Under a robotic mower's blade disc, a round plate idles on one ball bearing and keeps grass off the disc. This part joins plate and bearing. Datum: centre of the plate's top face, z up, in mm.

- Bearing: 10 × 22 × 6, sealed, standing from z 0 to 6. Its inner ring turns with the spindle, as does a 13.8 spacer above it.
- Plate: 210 diameter, with an 18 hole in the middle and three 3.2 holes on a 35 circle, 120° apart. Plate and a cover below it add up to 4 at those holes, and the screws through them are 9.5 long.
- Screw heads on the disc sweep past at z 8.8, between radius 12 and 20.
- Load: 70 N upward at the plate's rim, which is 7.4 N m on the bearing.
- Wet clippings and sand.
- One per mower, 60,000 a year.

All the tilting load passes through a ring little larger than the bearing, so stiffness decides the material: glass-filled PA6, moulded.

The bearing is pressed into a bore of 21.96 mm from the flat side, up to a lip 1.8 mm thick. Once the plate is screwed on, its 18 mm hole covers the outer ring's edge from below. The bearing is then caught both ways, and a push from the ground goes straight into it. The lip's 17 mm opening clears the turning spacer by 1.6 mm.

The part is 7.8 mm high, which leaves 1 mm under the passing screw heads. A flange 46 mm across and 3 mm thick backs the plate. Three bosses on the 35 mm circle, each tied to the bearing's ring by a rib, take 2.9 mm thread-forming screws from below. Their holes go right through, so the screws can't bottom. At 9.5 mm long they end at z 5.5; 13 mm screws would reach z 9 and strike the passing heads, so they must not be fitted.

CAD program (FreeCAD, mm):

```python
"""Skid holder. Hangs on the skid plate's bearing."""

import math

import FreeCAD as App
import Part
from FreeCAD import Vector

WALL = 3  # the flange
DRAFT = 1
SLIGHT = 0.6
PILOT = {2.9: 2.3, 3.5: 2.8, 4.2: 3.4}  # cored holes for thread-forming screws
BEARING_6900 = (10, 22, 6, 13.8)
SKID_PCD = 35


def slope(degrees):
    return math.tan(math.radians(degrees))


def polar(radius, degrees):
    return radius * math.cos(math.radians(degrees)), radius * math.sin(math.radians(degrees))


def peg(x, y, d, z0, z1, draft=DRAFT):
    """A round prism."""
    base, height = Vector(x, y, z0), z1 - z0
    if draft:
        return Part.makeCone(d / 2, d / 2 - height * slope(draft), height, base)
    return Part.makeCylinder(d / 2, height, base)


def rib(a, b, thick, z0, z1, draft=SLIGHT):
    """A straight rib from a to b that stands on z0."""
    along = Vector(b[0] - a[0], b[1] - a[1], 0).normalize()
    side = Vector(-along.y, along.x, 0)
    wires = []
    for z, inset in ((z0, 0), (z1, (z1 - z0) * slope(draft))):
        start = Vector(a[0], a[1], z) + along * inset
        end = Vector(b[0], b[1], z) - along * inset
        half = side * (thick / 2 - inset)
        wires.append(Part.makePolygon([start + half, start - half, end - half, end + half, start + half]))
    return Part.makeLoft(wires, True, True)


def circle_of(count, diameter, start=0):
    return [polar(diameter / 2, start + 360 * k / count) for k in range(count)]


SKID_SCREWS = circle_of(3, SKID_PCD, 90)

_, seat, width, _ = BEARING_6900
top = width + 1.8

part = peg(0, 0, SKID_PCD + 11, 0, WALL).multiFuse([
    peg(0, 0, seat + 5, 0, top),
    *[peg(x, y, 6.4, 0, top) for x, y in SKID_SCREWS],
    *[rib((0, 0), (x, y), 2, 0, top - 1) for x, y in SKID_SCREWS],
]).removeSplitter()
part = part.cut([
    peg(0, 0, seat - 0.04, 0, width, 0),
    peg(0, 0, 17, width, top, 0),
    *[peg(x, y, PILOT[2.9], 0, top, SLIGHT) for x, y in SKID_SCREWS],
]).removeSplitter()

result = part
Part.show(result)
```
